A small gearmotor sets the cutting height of a robot mower through one pair of spur gears. Design the driving gear.

- Motor shaft: 4 mm across, with a flat 1.5 mm from its centre. The gear's place on it is 7 mm long, and the gear has to stay on without a screw.
- Driven gear: acetal, 40 teeth, module 1, pressure angle 20°, 7 mm wide, on a shaft 30 mm away. It must turn at half the motor's speed.
- Torque: 0.1 N m rated at 290 rpm, twice that at the end stops.
- Below the gear, screw heads end 0.6 mm under it, on a 20 mm circle; above it a rib stands 1 mm away.
- Runs dry, in a closed housing, for some seconds at a time.
- One per mower, 30,000 a year.

Half speed at 30 mm between shafts fixes 20 teeth of module 1. At the pitch radius of 10 mm, the peak torque of 0.2 N m puts 20 N on a tooth. Over 7 mm of width, with a form factor of about 0.32, that is 20 / (7 × 1 × 0.32) = 9 MPa at the root, which plastic carries easily.

PA6 is chosen because it runs better dry against acetal than acetal against itself. The gear is injection moulded, with all the teeth in one mould half so that no parting line crosses them.

Both faces are recessed to a web 2.4 mm thick. Without that, the solid body would shrink unevenly and pull the teeth out of round. Each tooth is thinned by 0.09 mm for backlash. The bore is 3.94 mm with a flat, so the gear presses onto the shaft and the flat takes the torque. The rib above catches it should it creep up.

The model, in build123d:

```python
"""Lift pinion."""

import math
from build123d import *

DRAFT = 1.5
MODULE = 1
PINION_TEETH = 20
GEAR_W = 7


def run(height, draft=DRAFT):
    """How far a drafted wall leans over its height."""
    return abs(height) * math.tan(math.radians(draft))


def peg(d, root, tip, at=(0, 0), draft=1.0):
    """A round boss or core pin along z: d at its tip, thicker toward its root."""
    plane, length = Plane((at[0], at[1], root), x_dir=(1, 0, 0), z_dir=(0, 0, tip - root)), abs(tip - root)
    return Solid.make_cone(d / 2 + run(length, draft), d / 2, length, plane) if draft else Solid.make_cylinder(d / 2, length, plane)


def rod(d, z0, z1, at=(0, 0)):
    return peg(d, z0, z1, at, 0)


def polygon(points, r=0):
    """A polygon as a face on z = 0; r rounds all its corners, or each by its own radius."""
    anticlockwise = sum(a[0] * b[1] - a[1] * b[0] for a, b in zip(points, points[1:] + points[:1])) > 0
    with BuildSketch() as sketch:
        Polygon(*(points if anticlockwise else points[::-1]), align=None)
        for point, radius in zip(points, r if isinstance(r, list) else [r] * len(points)):
            if radius:
                fillet(sketch.vertices().sort_by_distance((*point, 0))[0], radius)
    return sketch.face()


def drafted(face, root, tip, draft=DRAFT):
    """The face, lying at the level root, drawn to the level tip and narrowing on the way."""
    if draft and tip < root:
        return drafted(face, -root, -tip, draft).mirror(Plane.XY)
    face = Pos(0, 0, root) * (face if face.normal_at().Z * (tip - root) > 0 else -face)
    return Solid.extrude_taper(face, (0, 0, tip - root), draft) if draft else Solid.extrude(face, (0, 0, tip - root))


def turned(profile, r=0):
    """The solid of revolution of (radius, z) points about z."""
    return Solid.revolve(Plane.XZ * polygon(profile, r), 360, Axis.Z)


def join(*solids):
    add(list(solids))


def cut(*solids):
    add(list(solids), mode=Mode.SUBTRACT)


def flatted(d, flat, z0, z1):
    """A shaft or bore with a flat on its +x side."""
    return rod(d, z0, z1).split(Plane.YZ.offset(flat), Keep.BOTTOM)


def gear_face(teeth):
    """Involute teeth of 20 degrees, thinned for backlash, the first on +x."""
    pitch = MODULE * teeth / 2
    base, root, tip = pitch * math.cos(math.radians(20)), pitch - 1.25 * MODULE, pitch + MODULE
    involute = lambda r: math.tan(a := math.acos(min(base / r, 1))) - a
    half = lambda r: (math.pi / 2 - 0.09) / teeth + involute(pitch) - involute(r)
    point = lambda r, k, side: (r * math.cos(a := 2 * math.pi * k / teeth + side * half(r)), r * math.sin(a))
    start = max(base, root)
    edges = []
    for k in range(teeth):
        edges += [Edge.make_three_point_arc(*(point(r, k, side) for r in (start, pitch, tip))) for side in (-1, 1)]
        edges += [Edge.make_line(point(tip, k, -1), point(tip, k, 1)), Edge.make_line(point(root, k, 1), point(root, k + 1, -1))]
        edges += [Edge.make_line(point(root, k, side), point(start, k, side)) for side in (-1, 1) if start > root]
    return Face(Wire(edges))


teeth = PINION_TEETH
bore = 3.94
flat = 1.5

rim, hub, web = MODULE * (teeth / 2 - 2.9), bore / 2 + 2.4, (GEAR_W - 2.4) / 2
with BuildPart() as gear:
    join(drafted(gear_face(teeth), 0, GEAR_W, 0))
    cut(flatted(bore, flat, 0, GEAR_W), *(turned([(hub, face), (hub + 0.15, floor), (rim - 0.15, floor), (rim, face)]) for face, floor in ((0, web), (GEAR_W, GEAR_W - web))))

result = gear.part
```
